- Purpose: limits a potentiometer's shaft to 300 ± 5 degrees, and passes a pull on the shaft to the casting in front.
- Datum: shaft axis.
- Shaft key: 2.8 mm square, corners trimmed to 3.7 diameter. Its centre lies 0.25 mm off axis, towards the fixed rib at mid travel. Two ears, 1.8 wide, are staked from it behind the plate and stand 0.35 mm proud of two opposite flats.
- Fixed rib: 30 degrees wide, from radius 3.25 out to a round wall at 4.125.
- In front: a spring washer, 4.6 inside and 6 outside, bears on the plate.
- Axial room: 1.2 mm behind that washer.
- Loads: 0.39 N·m at either stop; 78 N of pull.
- Greased, indoors, -20 to 70 °C.
- 2,000,000 a year.

The rib takes 30 of the 60 degrees that must be lost, so the lug takes the other 30. It points away from the key's offset, which puts it opposite the rib at mid travel. The offset also stops the plate going on the wrong way round.

The lug reaches radius 4, 0.125 mm short of the wall, and overlaps the rib by 0.75 mm. There 0.39 N·m becomes 108 N. The lug's root is 1.6 mm wide and 1 mm thick, so it sees about 67 MPa in shear. C45 steel carries that easily, and blanking makes the whole shape from strip. Zinc plating protects it.

The hole is only 0.05 mm over the key, because play adds to the travel: about 1 degree each way, or 302 degrees in all. The 6.2 mm disc supports the whole spring washer and clears the rib by 0.15 mm. At least 1.2 mm of metal surrounds the hole, more than the sheet's thickness, which suits piercing.

CAD program (OpenSCAD, mm):

```openscad
// Stop plate.

$fn = 96;

BORE_D = 4.5;
TRAVEL = 300;
STOP_ANGLE = (360 - TRAVEL) / 2;  // taken by the rib, and as much by the stop plate's lug
JOURNAL_D = BORE_D - 0.05;
// a square, off centre so that the stop plate fits one way round
KEY_D = 3.7;
KEY_AF = 2.8;
KEY_OFFSET = 0.25;
STOP_T = 1;
STOP_D = 6.2;
STOP_R = 4;
KEY_PLAY = 0.05;

function arc(r, from, to, steps) =
    [for (i = [0:steps]) let (a = from + (to - from) * i / steps) r * [cos(a), sin(a)]];

// Part of a ring, centred on +x.
module sector(inner, outer, angle) {
    half = angle / 2;
    steps = ceil($fn * angle / 360);
    polygon(concat(arc(outer, -half, half, steps), arc(inner, half, -half, steps)));
}

// carries the stop torque
module key(play = 0) {
    intersection() {
        circle(d = KEY_D + play);
        translate([-KEY_OFFSET, 0])
            square(KEY_AF + play, center = true);
    }
}

linear_extrude(STOP_T)
    difference() {
        union() {
            circle(d = STOP_D);
            sector(JOURNAL_D / 2, STOP_R, STOP_ANGLE);
        }
        key(KEY_PLAY);
    }
```
